Link between a welding robot's shoulder and elbow. Datum: shoulder axis along y; elbow axis parallel at z 590; mm.
- Shoulder reducer: face y −99, 160 spigot 4 deep, twelve M10 on a 130 circle, 6 mm pin at (x −63, z −17).
- Elbow reducer: the same face, 120 spigot, twelve M8 on 98, 6 mm pin at (−47, 577); wires pass its centre.
- Neighbours turn up to y −92, and the reducers' cases, 188 and 148 across, up to y −93.
- Covers at y −170: M4 on circles of 170 and 136.
- Conduit clips: M6 at (x 11, z 150 and 330), y −170.
- Under the reducer screws' heads: steel rings 5 thick, 150 and 116 across, at y −113. Earth screw: M5 beside the elbow's, at (48, 603).
- Zero notches for a gauge key, 6 wide, in the inner face: x 0, z 102 to 125 and 481 to 504.
- Shoulder stops, fixed: 113° forward, a 63 mm buffer 160 straight below the axis, y −129, 58 kN; 91° back, a 50 mm buffer at x −277, z −84, y −126, 46 kN.
- Elbow stops: carry two 50 × 50 buffers, M8 studs, that meet a 25 mm pin at 128 radius, y −100 to −135, 20° below level, 27 kN.
- Drive peaks 1,960 and 662 N m. Low mass. 100 a year.

Low mass and high stiffness ask for a closed hollow section, and a cored sand casting in A356-T6 gives one at 100 a year. Both reducer spigots are cut in one set-up, which keeps the axes parallel.

At the waist the arm is 152 mm wide and about 69 deep with 10 mm walls. With its rounded edges taken off, the shoulder's peak torque gives roughly 1,960,000 / 125,000 = 16 MPa, so in normal moves the size is there for stiffness. The webs behind the reducers are 14 mm thick. Openings in the outer face let the screws in and hold the core's prints.

The forward stop governs locally. A 40 mm thick lug meets its buffer square on, its flanks run out in wide radii, and the wall behind swells inward to lead the load into both faces. Backward, the flank itself meets the buffer. Two ears carry the elbow's buffers, leaning 6° to face the pin. The inner face at y −95 leaves 3 mm to the turning housings and 2 mm to the reducers' cases.

CAD program (CadQuery, mm):

```python
"""Upper arm."""

import math
import cadquery as cq

ARM = 590  # J2 to J3
LIMITS = {"J2": (-90, 112), "J3": (-150, 68)}
OVERRUN = 1  # the stops of J1 to J3 are met so far past the controller's limits
PITCH = {3: 0.5, 4: 0.7, 5: 0.8, 6: 1, 8: 1.25, 10: 1.5, 12: 1.75, 16: 2}
CLEARANCE = {3: 3.4, 4: 4.5, 5: 5.5, 6: 6.6, 8: 9, 10: 11, 12: 13.5, 16: 18}
STOCK = 3  # machining stock on castings
DRAFT = 1.5
LEAD = 0.5
PIN_LENGTH = {4: 8, 6: 14, 12: 24}  # dowels, by their diameter
NOTCH, NOTCH_CORNER = 6, 2


class Holes:
    """A pattern of like holes that enter the metal at a face."""

    def __init__(self, face, spots, d, depth, pitch=0, through=True, reamed=False):
        self.face = face
        self.spots = spots
        self.d = d
        self.depth = depth
        self.pitch = pitch  # tapped
        self.through = through
        self.reamed = reamed

    @property
    def core(self):
        """The drill's diameter."""
        return self.d - (self.pitch or self.reamed * (0.1 if self.d <= 6 else 0.15))

    @property
    def drilled(self):
        """Depth of the drill's full diameter."""
        return self.depth if self.through else self.depth + (2.5 * self.pitch or 0.6 * self.reamed)


class Notch:
    """A slot along a face's x. Each joint has one in both of its links, and stands at zero when a gauge key drops into the two"""

    def __init__(self, face, inner, outer, depth=4):
        self.face = face
        self.inner = inner
        self.outer = outer
        self.depth = depth

    @property
    def outline(self):
        return self.outer - self.inner, NOTCH, NOTCH_CORNER, (self.outer + self.inner) / 2


def tapped(face, spots, m, depth, through=False):
    return Holes(face, spots, m, depth, PITCH[m], through)


def plain(face, spots, m, depth):
    return Holes(face, spots, CLEARANCE[m], depth)


def pinned(face, d, *spots):
    return Holes(face, list(spots), d, PIN_LENGTH[d] / 2 + 0.5, through=False, reamed=True)


def polar(r, angle):
    return r * math.cos(math.radians(angle)), r * math.sin(math.radians(angle))


def ring(pcd, count, start=0):
    return [polar(pcd / 2, start + 360 * k / count) for k in range(count)]


def facing(way, y, z=0):
    """The plane through a point of the arm's middle that looks along +Y (1) or -Y (-1)."""
    return cq.Plane((0, y, z), (1, 0, 0), (0, way, 0))


def clocked(plane, angle):
    x, y = polar(1, angle)
    return cq.Plane(plane.origin, plane.xDir * x + plane.yDir * y, plane.zDir)


def moved(plane, x=0, y=0, z=0):
    return cq.Plane(plane.toWorldCoords((x, y, z)), plane.xDir, plane.zDir)


RV2 = dict(carrier=160, out_pcd=130, out_m=10)
RV3 = dict(carrier=120, out_pcd=98, out_m=8)
CARRIER_SCREWS = 12
RECESS = 4  # a carrier's pilot goes so deep into its link
STOP = dict(d=25)
BUFFER = dict(high=50, m=8, stud=16)
EAR_SEAT = (48, 50, 0.5, 0, -8)


def buffer_thread(face):
    return tapped(face, [(0, 0)], BUFFER["m"], BUFFER["stud"] + 2)


ARM_FACE, ARM_PARTING = -95, -126  # the upper arm's inner face, and the plane where it is widest
SHOULDER_R, WAIST, ELBOW_R = 116, 152, 98
ARM_BACK, ARM_WALL, ARM_WEB = -170, 10, 14
ARM_GATE = 0.8 - SHOULDER_R  # the flat where the gate is milled off
HUBS = [
    dict(z=0, unit=RV2, opening=156, pad=92, face=98, hole=60, toward=-90),
    dict(z=ARM, unit=RV3, opening=122, pad=75, face=82, hole=74, toward=90),
]
SHOULDER_HOLES, ELBOW_HOLES = (
    plain(
        facing(-1, ARM_FACE - RECESS - ARM_WEB, hub["z"]),
        ring(hub["unit"]["out_pcd"], CARRIER_SCREWS),
        hub["unit"]["out_m"],
        ARM_WEB,
    )
    for hub in HUBS
)
ARM_EARTH_THREAD = tapped(ELBOW_HOLES.face, [polar(50, 15)], 5, ARM_WEB, through=True)
CAP_RIM = 7  # a cap's seat runs so far to each side of its screws
SHOULDER_CAP_THREADS, ELBOW_CAP_THREADS = (
    tapped(facing(-1, ARM_BACK, hub["z"]), ring(hub["opening"] + 2 * CAP_RIM, 4, 45), 4, 10) for hub in HUBS
)
ARM_CLIP_THREADS = tapped(facing(-1, ARM_BACK), [(11, 150), (11, 330)], 6, 12)
ARM_PINS = [
    pinned(facing(1, ARM_FACE - RECESS, hub["z"]), 6, polar(hub["unit"]["out_pcd"] / 2, -195)) for hub in HUBS
]
ARM_NOTCHES = [
    Notch(clocked(facing(1, ARM_FACE, hub["z"]), hub["toward"]), hub["face"] + 4, hub["face"] + 27, 2.5) for hub in HUBS
]
NOTCH_PAD, NOTCH_PAD_AT = 26, 5
ARM_LUG, LUG_THICK = [(30, 106), (0, 118, 12), (0, 183, 3), (-20, 183, 10), (-66, 131, 25), (-110, 133), (-60, 95)], 40  # both flanks run out in a radius
LUG_BACKING = [(60, 105), (15, 86, 30), (-45, 92, 60), (-125, 143), (0, 150)]  # the wall swells inward behind the lug, and leads its moment into both faces of the arm
ARM_LUG_AT = clocked(facing(-1, ARM_PARTING), LIMITS["J2"][1] + OVERRUN - 180)
J3_STOP = dict(r=128, angle=90 + sum(LIMITS["J3"]) / 2, lean=6)  # the elbow's pin, which meets a buffer on each flank of the arm
J3_MET = polar(J3_STOP["r"], J3_STOP["angle"] - LIMITS["J3"][1] - OVERRUN)
LEAN_UP, LEAN_OUT = polar(1, J3_STOP["lean"])
J3_BUFFER_THREADS = [
    buffer_thread(
        moved(
            cq.Plane((side * J3_MET[0], ARM_PARTING, ARM + J3_MET[1]), (0, side, 0), (side * LEAN_OUT, 0, LEAN_UP)),
            z=-STOP["d"] / 2 - BUFFER["high"],
        )
    )
    for side in (1, -1)
]
ARM_EAR = [(-38, -1), (-17, -1), (-15, STOCK), (25, STOCK), (25, -20, 6), (-38, -76)]  # under each of those buffers


def profile(outline, plane, inset=0):
    """A closed wire through corners (u, v) or (u, v, radius), drawn in by an inset."""
    points = [cq.Vector(corner[0], corner[1], 0) for corner in outline]
    area = sum(a.cross(b).z for a, b in zip(points, points[1:] + points[:1]))
    path = []
    for k, corner in enumerate(outline):
        before = (points[k] - points[k - 1]).normalized()
        after = (points[(k + 1) % len(points)] - points[k]).normalized()
        toward = (after - before).normalized()
        half = before.getAngle(after) / 2
        bend = math.copysign(1, before.cross(after).z * area)  # -1 in a hollow corner
        point = points[k] + toward * (bend * inset / math.cos(half))
        if len(corner) > 2:
            radius = corner[2] - bend * inset
            run = radius * math.tan(half)
            path.append([point - before * run, point + toward * (radius / math.cos(half) - radius), point + after * run])
        else:
            path.append([point])
    wire = cq.Workplane(plane).moveTo(path[-1][-1].x, path[-1][-1].y)
    for start, *arc in path:
        wire = wire.lineTo(start.x, start.y)
        if arc:
            wire = wire.threePointArc(*((p.x, p.y) for p in arc))
    return wire.close()


def drafted(outline, plane, reach, taper):
    """A prism that reaches out to both sides of a plane, with draft on each."""
    slope = math.tan(math.radians(taper))
    sections = [profile(outline, moved(plane, z=z), abs(z) * slope).val() for z in (-reach, 0, reach)]
    return cq.Workplane(obj=cq.Solid.makeLoft(sections, True))


def spin(outline, about):
    """Revolves a half section (r, z) about a plane's normal."""
    section = cq.Workplane(cq.Plane(about.origin, about.xDir, about.yDir * -1))
    return section.polyline(outline).close().revolve(360, (0, 0, 0), (0, 1, 0))


def panel(plane, length, width, radius, x=0, y=0):
    corners = [(-1, -1), (1, -1), (1, 1), (-1, 1)]
    return profile([(x + i * length / 2, y + j * width / 2, radius) for i, j in corners], plane)


def boss(face, spot, d, depth, stock=STOCK):
    """A drafted round boss under a face."""
    return spin([(0, stock), (d / 2, stock), (d / 2 + depth / 16, -depth), (0, -depth)], moved(face, *spot))


def bore(face, d, depth, lead=LEAD, above=STOCK + 2):
    """A bored seat with a lead-in at its mouth."""
    mouth = [(d / 2, -lead), (d / 2 + lead, 0)] if lead else []
    return spin([(0, -depth), (d / 2, -depth), *mouth, (d / 2 + lead, above), (0, above)], face)


def notch(slot):
    return panel(moved(slot.face, z=-slot.depth), *slot.outline).extrude(slot.depth + 1)


def buffer_seat(thread, size):
    return panel(thread.face, *size).extrude(2 * STOCK)


def skim(face, d, above=STOCK + 2):
    """Faces off the stock within a circle."""
    return bore(face, d, 0, 0, above)


def drill(*patterns):
    tools = []
    for holes in patterns:
        r, core = holes.d / 2, holes.core / 2
        if holes.through:
            end = [(0, -holes.depth)]
        else:
            end = [(core, -holes.depth), (core, -holes.drilled), (0, -holes.drilled - core * math.tan(math.radians(20)))]
        for spot in holes.spots:
            tools.append(spin([(0, 0), (r, 0), (r, -holes.depth), *end], moved(holes.face, *spot)).val())
    return cq.Workplane().newObject(tools)


def arm_outline(inset, y=ARM_PARTING):
    """Two hubs joined by hollow flanks."""
    low, high = polar(SHOULDER_R - inset, 14), polar(ELBOW_R - inset, -10)
    high = (high[0], ARM + high[1])
    waist = (WAIST / 2 - inset, 0.58 * ARM)
    return (
        cq.Workplane(facing(-1, y))
        .moveTo(-low[0], low[1])
        .threePointArc((0, inset - SHOULDER_R), low)
        .spline([waist, high], tangents=[polar(1, 104), polar(1, 80)], includeCurrent=True)
        .threePointArc((0, ARM + ELBOW_R - inset), (-high[0], high[1]))
        .spline([(-waist[0], waist[1]), (-low[0], low[1])], tangents=[polar(1, -80), polar(1, -104)], includeCurrent=True)
        .close()
        .val()
    )


def arm_slab(wall):
    """The arm's skin, or with a wall the room in it: drafted flanks that roll into both faces."""
    lofts = []
    for face, radius in ((ARM_FACE - 3 - wall, 14 - wall * 0.8), (ARM_BACK + 3 + wall, 20 - wall)):
        way = math.copysign(1, face - ARM_PARTING)
        rise = abs(face - ARM_PARTING) - radius
        levels = [
            (rise + radius * math.sin(math.radians(a)), wall + 1 + radius * (1 - math.cos(math.radians(a))) + a / 90)
            for a in range(0, 91, 15)
        ]
        sections = [arm_outline(inset, ARM_PARTING + way * y) for y, inset in levels]
        lofts.append(cq.Solid.makeLoft([arm_outline(wall), sections[0]]))
        lofts.append(cq.Solid.makeLoft(sections))
    slab = cq.Workplane(obj=lofts[0])
    for part in lofts[1:]:
        slab = slab.union(cq.Workplane(obj=part))
    return slab


def arm_body():
    body = arm_slab(0)
    for hub in HUBS:
        body = body.union(boss(facing(1, ARM_FACE, hub["z"]), (0, 0), 2 * hub["face"] - 2, 8))
        body = body.union(boss(facing(-1, ARM_BACK, hub["z"]), (0, 0), 2 * hub["pad"], 8))
    for x, z in ARM_CLIP_THREADS.spots:
        body = body.union(boss(ARM_CLIP_THREADS.face, (x + 10, z), 40, 8))
    for slot in ARM_NOTCHES:
        body = body.union(boss(slot.face, (slot.inner + NOTCH_PAD_AT, 0), NOTCH_PAD, 8))
    body = body.union(drafted(ARM_LUG, ARM_LUG_AT, LUG_THICK / 2, DRAFT))
    for seat in (thread.face for thread in J3_BUFFER_THREADS):
        ear_at = cq.Plane(seat.origin, seat.yDir * -1, seat.xDir * -1)
        body = body.union(drafted(ARM_EAR, ear_at, LUG_THICK / 2, DRAFT))
    return body


def arm_core():
    """The hollow of the arm, with a print through each hub"""
    web = ARM_FACE - RECESS - ARM_WEB - STOCK
    core = arm_slab(ARM_WALL)
    for hub in HUBS:
        axis = facing(1, 0, hub["z"])
        pad, opening, hole = hub["pad"], hub["opening"], hub["hole"]
        core = core.cut(spin([(0, ARM_FACE), (pad + 34, ARM_FACE), (pad + 20, web), (0, web)], axis))
        core = core.cut(spin([(0, ARM_BACK), (pad + 24, ARM_BACK), (pad + 16, ARM_BACK + 16), (0, ARM_BACK + 16)], axis))
        core = core.union(
            spin(
                [
                    (0, ARM_BACK - 35),
                    (opening / 2 - 1.5, ARM_BACK - 35),
                    (opening / 2 + 1.5, ARM_PARTING - 4),
                    (hole / 2 + 1, ARM_PARTING - 4),
                    (hole / 2 - 1, ARM_FACE + 30),
                    (0, ARM_FACE + 30),
                ],
                axis,
            )
        )
    for spot in ARM_CLIP_THREADS.spots:
        core = core.cut(boss(ARM_CLIP_THREADS.face, spot, 18, 20))
    return core.cut(drafted(LUG_BACKING, ARM_LUG_AT, ARM_PARTING - ARM_BACK, -DRAFT))


arm = arm_body().cut(arm_core())
arm = arm.intersect(cq.Workplane("XY", origin=(0, ARM_BACK, ARM_GATE)).box(600, 200, 900, centered=(True, False, False)))
for hub, holes, slot in zip(HUBS, (SHOULDER_HOLES, ELBOW_HOLES), ARM_NOTCHES):
    arm = arm.cut(skim(slot.face, 2 * (slot.inner + NOTCH_PAD_AT) + NOTCH_PAD + 2))
    arm = arm.cut(bore(facing(1, ARM_FACE, hub["z"]), hub["unit"]["carrier"], RECESS))
    arm = arm.cut(skim(holes.face, hub["opening"] - 5))
for thread in J3_BUFFER_THREADS:
    arm = arm.cut(buffer_seat(thread, EAR_SEAT))
arm = arm.cut(
    drill(
        SHOULDER_HOLES,
        ELBOW_HOLES,
        *ARM_PINS,
        SHOULDER_CAP_THREADS,
        ELBOW_CAP_THREADS,
        ARM_CLIP_THREADS,
        ARM_EARTH_THREAD,
        *J3_BUFFER_THREADS,
    )
)
for slot in ARM_NOTCHES:
    arm = arm.cut(notch(slot))

result = arm
```
